- Outer part of the right wing of a 6.2 kg survey aircraft; it has no control surface.
- Datum: the inner panel's end face, leading edge on the chord line. Sizes run aft.
- Section at that face: chord 240, 22 above and 8 below the chord line, flat underneath.
- Two carbon tubes, 14 in diameter with a bore of 12, stand out of the inner panel at 70 and 150, their axes 4 above the chord line. They project 85 and 265. They are laid in from below, and strips 14 wide and 5 thick then cover them.
- Two tapered pockets in the inner panel's end, at 48 and 128: 20 wide at the mouth, 15 deep, from 4 above the chord line to the underside.
- Add at least 0.08 m² within 600 of span.
- Load: about 47 N of lift at 3.8 g.
- Grass landings, sun, showers. 2,000 a year.

The panel must add area without a heavy tip, and survive catching the grass. Bead foam moulded in one piece does both, with the carbon tubes taking the bending over the inner half.

It is 525 long and adds 0.089 m². The chord falls from 240 to about 110 near the tip, which brings the lift inboard: 47 N acts some 224 from the joint, or 10.5 N m. One tube alone (124 mm³) would see 85 MPa.

Past the rear tube's end, 265 from the joint, the foam bears the bending alone: 2.1 N m at 3.8 g, or about 0.25 MPa at the crown. Bead foam of 40 kg/m³ crushes at some 0.2 to 0.3 MPa, so this is the weak spot. Load a first moulding to 3.8 g, and mould the panel denser if it creases there.

The leading edge sweeps back and passes the front tube's line beyond that tube's end. The underside stays 8 below the chord past the end of the rear tube, so the cover strips lie flush.

Both tube channels open downward, so the core forms them without slides. Two wedge keys, 15 long, pull the panel into line while the glue sets. The trailing edge is 3.2 thick, the least that beads fill.

The model, in CadQuery:

```python
"""Right outer wing.

x runs aft from the leading edge at the joint, z up from the chord line, and y outboard
from the aircraft's centreline: the joint with the inner panel is at y = 525.
"""

import math
import cadquery as cq

EDGE = 3.2  # trailing edges: the thinnest foam that fills
BOND = 0.1  # play of a glued seat
FITTING = 3  # thickness of the plate and of the rib at the wing's root
CHORD, CROWN, FLAT = 240, 22, 8  # thickness above and below the chord
STUB_Y = 107
PANEL_Y = STUB_Y + 2 * FITTING
JOINT_Y = 525
OUTER_PANEL = [(JOINT_Y, 0, CHORD, CROWN, FLAT), (670, 41, 243, 18, FLAT), (815, 81, 247, 15, FLAT),
               (960, 122, 250, 11, 7), (1010, 142, 251, 9, 6), (1036, 168, 251, 7, 4.5), (1050, 208, 250, 3, 3)]  # tip
SPAR_Z = 4
TUBE_D = 14
SPARS = {"main": (70, 500), "rear": (150, 680)}  # x, the tube's length from y = 110
WING_KEYS_X, WING_KEY = (48, 128), (20, 15, 12)  # locate the outer panel in the inner one


def even(rows, count):
    """Rows on curves that pass through the given ones without overshoot, closer together toward both ends."""
    steps = [math.hypot(b[0] - a[0], max(abs(v - u) for u, v in zip(a[1:4], b[1:4]))) for a, b in zip(rows, rows[1:])]
    rates = [[(v - u) / h for u, v in zip(a, b)] for a, b, h in zip(rows, rows[1:], steps)]
    slopes = [rates[0], *([2 * p * q / (p + q) if p * q > 0 else 0 for p, q in zip(a, b)] for a, b in zip(rates, rates[1:])), rates[-1]]
    out = []
    for i in range(1, count - 1):
        share = i / (count - 1)
        s, k = sum(steps) * (share - 0.1 * math.sin(2 * math.pi * share)), 0
        while s > steps[k]:
            s, k = s - steps[k], k + 1
        t, h = s / steps[k], steps[k]
        out.append([(1 + 2 * t) * (1 - t) ** 2 * a + t * (1 - t) ** 2 * h * p + t * t * (3 - 2 * t) * b + t * t * (t - 1) * h * q
                    for a, b, p, q in zip(rows[k], rows[k + 1], slopes[k], slopes[k + 1])])
    return [rows[0], *out, rows[-1]]


def foil_side(y, nose, tail, height):
    """The upper side of a NACA four-digit section, from the nose to the tail."""
    def point(k):
        u = (k / 10) ** 2
        full = 2.969 * math.sqrt(u) - 1.26 * u - 3.516 * u ** 2 + 2.843 * u ** 3 - 1.036 * u ** 4
        return cq.Vector(nose + u * (tail - nose), y, height * full + EDGE / 2 * u)
    ways = [(point(k + 0.001) - point(k)) * 1000 for k in (0, 10)]
    return cq.Edge.makeSpline([point(k) for k in range(11)], tangents=ways, parameters=list(range(11)), scale=False)


def wing_section(y, nose=0, tail=CHORD, above=CROWN, below=FLAT):
    """Cambered, and flat underneath from 15 to 68% of the chord."""
    chord = tail - nose
    under = [cq.Vector(nose + 0.15 * chord, y, -below), cq.Vector(nose + 0.68 * chord, y, -below),
             cq.Vector(tail, y, -EDGE / 2), cq.Vector(tail, y, EDGE / 2)]
    chin = cq.Edge.makeBezier([cq.Vector(nose, y, 0), cq.Vector(nose, y, -0.6 * below),
                               cq.Vector(nose + 0.06 * chord, y, -0.9 * below), under[0]])
    return cq.Wire.assembleEdges([foil_side(y, nose, tail, above), chin,
                                  *(cq.Edge.makeLine(a, b) for a, b in zip(under, under[1:]))])


def channel(x, z, d, start, length):
    """A round-topped groove along y for a buried tube, open to the underside."""
    return (
        cq.Workplane("XZ", origin=(0, start, 0))
        .center(x, z - 8)
        .slot2D(16 + d + BOND, d + BOND, 90)
        .extrude(-length)
    )


def wing_keys():
    width, length, height = WING_KEY
    root, end = width / 2, width / 2 - length / math.tan(math.radians(80))
    keys = cq.Workplane("XY", origin=(0, JOINT_Y, -FLAT))
    for x in WING_KEYS_X:
        keys = keys.polyline([(x - root, 0), (x - end, -length), (x + end, -length), (x + root, 0)]).close()
    return keys.extrude(height)


def make_right_outer_wing():
    sections = [wing_section(*row) for row in even(OUTER_PANEL, 18)]
    panel = cq.Workplane(obj=cq.Solid.makeLoft(sections)).union(wing_keys())
    for x, length in SPARS.values():
        panel = panel.cut(channel(x, SPAR_Z, TUBE_D, PANEL_Y, length - FITTING + 1))
    return panel


result = make_right_outer_wing()
```
